Every hydraulic valve we ship needs its type, pressure and flow rating where the operator can read them.
- It goes on the valve body's top, a flat painted iron face of 100 × 66 mm.
- The face has no holes, and none may be drilled, because oil passages lie below.
- A hand lever swings above one end of the body, so the plate should lie flat and have nothing that catches a glove.
- It must stay legible in rain, sun and mineral oil, from -20 to 70 °C.
- There is no load on it beyond wiping.
- Quantity: 3,000 a year.

With no holes allowed, the plate is self-adhesive, so it only has to be flat, light and rustproof. Sheet aluminium 1050-H14, 0.5 mm thick, does that and follows the face closely.

At 44 × 19 mm it has room for a few lines of rating text and stays well inside the 100 × 66 mm face. The corners are rounded to 1 mm so that they neither scratch nor lift easily.

The outline is laser cut, which needs no die at this quantity. The blanks are tumbled to take off the burr, then printed. There are no bends or fixing holes.

The part in OpenSCAD (millimetres):

```openscad
// Nameplate.

$fn = 96;

plate_l = 44;
plate_w = 19;
plate_t = 0.5;
plate_r = 1;

module rounded_rectangle(l, w, r) {
    offset(r = r)
        square([l - 2 * r, w - 2 * r], center = true);
}

linear_extrude(height = plate_t)
    rounded_rectangle(plate_l, plate_w, plate_r);
```
